Fingers hold this part while they crank a small coffee grinder, and it has to spin freely so that it doesn't rub the skin. It turns on a fixed steel pin 6 mm across that stands on a 14 mm washer; measured from the washer's top, the pin's head begins at 20.3 mm, is 10 mm across and 2 mm thick, and should not be felt by the hand. The push is 20 N in normal use and 37 N when a bean jams, hands may be damp, and 40,000 are needed a year.

Beech is warm to hold and cheap to turn from dowel, and lacquer keeps damp out. The whole shape can be drilled, bored, turned and parted off in one chucking.

The outline is a pear, 28 mm across and 31.1 mm high. It narrows to a 14 mm foot, the size of the washer it runs on, and the curves have no edge for the fingers.

The bore is 6.5 mm. Its 0.25 mm a side lets the knob spin and allows for some swelling. From the top, a recess 12 mm across and 11.5 mm deep takes the pin's head, which ends nearly 9 mm below the rim, out of the palm's reach. The wood between foot and recess is 19.7 mm long, so there is 0.6 mm of end play under the head.

The part in CadQuery (millimetres):

```python
"""Knob."""

from math import acos, cos, degrees, radians, sin
import cadquery as cq

knob_d, foot_d, foot_h, recess_d, recess_edge = 28, 14, 1, 12, 1
throat_curve, belly_curve, crown_curve = 10, 24, 10  # radii of the pear shape, from the foot up
swell_angle = degrees(acos(1 - (knob_d - foot_d) / 2 / (throat_curve + belly_curve)))
knob_h = foot_h + (throat_curve + belly_curve) * sin(radians(swell_angle)) + crown_curve
recess_depth = 12  # under knob_h, the crown's height before the recess cuts its top away
knob_bore = 6.5


def on_arc(center, radius, angle):
    return (
        center[0] + radius * cos(radians(angle)),
        center[1] + radius * sin(radians(angle)),
    )


# arc centres of the half section
throat = (foot_d / 2 + throat_curve, foot_h)
belly = (knob_d / 2 - belly_curve, knob_h - crown_curve)
crown = (knob_d / 2 - crown_curve, knob_h - crown_curve)

# the rounded recess edge touches the crown at this angle
edge_angle = degrees(
    acos((recess_d / 2 + recess_edge - crown[0]) / (crown_curve - recess_edge))
)
edge = on_arc(crown, crown_curve - recess_edge, edge_angle)

result = (
    cq.Workplane("XZ")
    .moveTo(foot_d / 2, 0)
    .lineTo(foot_d / 2, foot_h)
    .threePointArc(
        on_arc(throat, throat_curve, 180 - swell_angle / 2),
        on_arc(throat, throat_curve, 180 - swell_angle),
    )
    .threePointArc(
        on_arc(belly, belly_curve, -swell_angle / 2),
        on_arc(belly, belly_curve, 0),
    )
    .threePointArc(
        on_arc(crown, crown_curve, edge_angle / 2),
        on_arc(crown, crown_curve, edge_angle),
    )
    .threePointArc(
        on_arc(edge, recess_edge, (edge_angle + 180) / 2),
        on_arc(edge, recess_edge, 180),
    )
    .lineTo(recess_d / 2, knob_h - recess_depth)
    .lineTo(knob_bore / 2, knob_h - recess_depth)
    .lineTo(knob_bore / 2, 0)
    .close()
    .revolve(360, (0, 0, 0), (0, 1, 0))
)
```
